A robot arm of about 30 kg stands on a column, and this plate is the column's head. The arm's foot is 10 mm thick and 190 mm across, with four flats 154 apart. Measured from its centre, it is held by four M8 × 25 screws on a 170 mm circle, on the diagonals between the flats, and located by two 8 mm dowels at 66 mm to either side, square to a flat, which must stand up 8 mm. When its brakes slip, the arm twists the plate with up to 460 N m and tilts it with about 550. The column's builder fixes the plate within the middle 110 mm, which must stay free. Two people lift plate and arm together, so weight counts; 2,500 a year are wanted.

The screws reach 25 − 10 = 15 mm below the foot, so the plate is 15 mm thick and gives them thread all the way: 1.9 diameters, which suits aluminium. Tilting adds at most 550 / 0.17 = 3.2 kN to a screw, when the arm leans over a diagonal.

In 6061 the plate weighs 0.9 kg; steel would weigh 2.7. It is laser cut, then drilled, tapped and reamed, and powder coated against the shop's splashes. The holes, the whole top and the middle 110 mm of the underside are masked first: some 0.08 mm of powder would keep the dowels out, and under the foot it would creep and slacken the screws, which stretch by only about 0.03 mm when tight.

The outline repeats the foot's, so no edge stands out to collect ink. Outside the screw threads 6 mm of metal remains.

The two dowel holes are reamed right through. A 20 mm dowel sits 12 mm deep and can be driven out from below. Nothing is cut in the middle, which is left to the column's builder.

The model, in CadQuery:

```python
"""Mounting plate. The head plate of the column that the arm stands on."""

import cadquery as cq

FOOT = 190
FOOT_FLATS = 154
FOOT_PCD = 170
FOOT_DOWEL = 8
FOOT_DOWEL_Y = 66
MOUNT_THICKNESS = 15

LOCATING_DOWEL, CLOCKING_DOWEL = (0, FOOT_DOWEL_Y), (0, -FOOT_DOWEL_Y)
FOOT_DOWELS = [LOCATING_DOWEL, CLOCKING_DOWEL]

flats = cq.Workplane("XY").box(
    FOOT_FLATS, FOOT_FLATS, MOUNT_THICKNESS, centered=(True, True, False)
)

piece = (
    cq.Workplane("XY")
    .circle(FOOT / 2)
    .extrude(MOUNT_THICKNESS)
    .intersect(flats)
    # Evenly spaced places, half a step off the x axis.
    .faces(">Z")
    .workplane()
    .polarArray(FOOT_PCD / 2, 45, 360, 4)
    .hole(FOOT_DOWEL)
    .faces(">Z")
    .workplane()
    .pushPoints(FOOT_DOWELS)
    .hole(FOOT_DOWEL)
)

result = piece
```
